A wire stand has a ring round the tank's body that catches the tank if it leans. Four of these uprights hold that ring.

- Base ring: 6 mm stainless rod, centre line 167 mm in radius, 3 mm above the floor. The upright is welded against its outside.
- Top ring: 6 mm stainless rod, centre line 199.5 mm in radius, 342 mm up. The upright is welded against its inside.
- The tank is 184 mm in radius from 328 mm upwards and must not touch when upright.
- The upright may not reach the floor.
- A leaning full tank pushes outwards near the top with 35 N, shared by the four through the ring.
- Hands grip the top ring, so no sharp ends.
- 40,000 a year.

The ring centre lines are 340.6 mm apart along the slope. I let the rod run about 1.5 mm past the lower one and 3 mm past the upper one, for the welds, which makes 345 mm. Its foot then ends about 1 mm above the floor.

A 6 mm rod is enough. Each leg takes about 9 N; even as a plain cantilever 339 mm long it sees about 140 MPa, under the yield of 304 stainless, and the welded top ring lowers that. Inside the top ring the rod still clears the tank by about 5 mm.

The piece is straightened from coil, cut, and chamfered 0.5 mm at both ends on the wire machine. It is polished after welding.

The part in FreeCAD (millimetres):

```python
"""Leg."""

from math import hypot
import FreeCAD as App
import Part
from FreeCAD import Vector

ROD = 6
ROD_CHAMFER = 0.5
TOP_RING_R, TOP_RING_Z = 199.5, 342
BASE_RING_R, BASE_RING_Z = 167, ROD / 2
LEG_BELOW, LEG_ABOVE = 1.5, 3  # a leg runs on past the rings
LEG_SPAN = hypot(TOP_RING_R - BASE_RING_R, TOP_RING_Z - BASE_RING_Z)
LEG_L = round(LEG_SPAN + LEG_BELOW + LEG_ABOVE)

leg = Part.makeCylinder(ROD / 2, LEG_L)
rims = [e for e in leg.Edges if isinstance(e.Curve, Part.Circle)]
leg = leg.makeChamfer(ROD_CHAMFER, rims)

result = leg
Part.show(result)
```
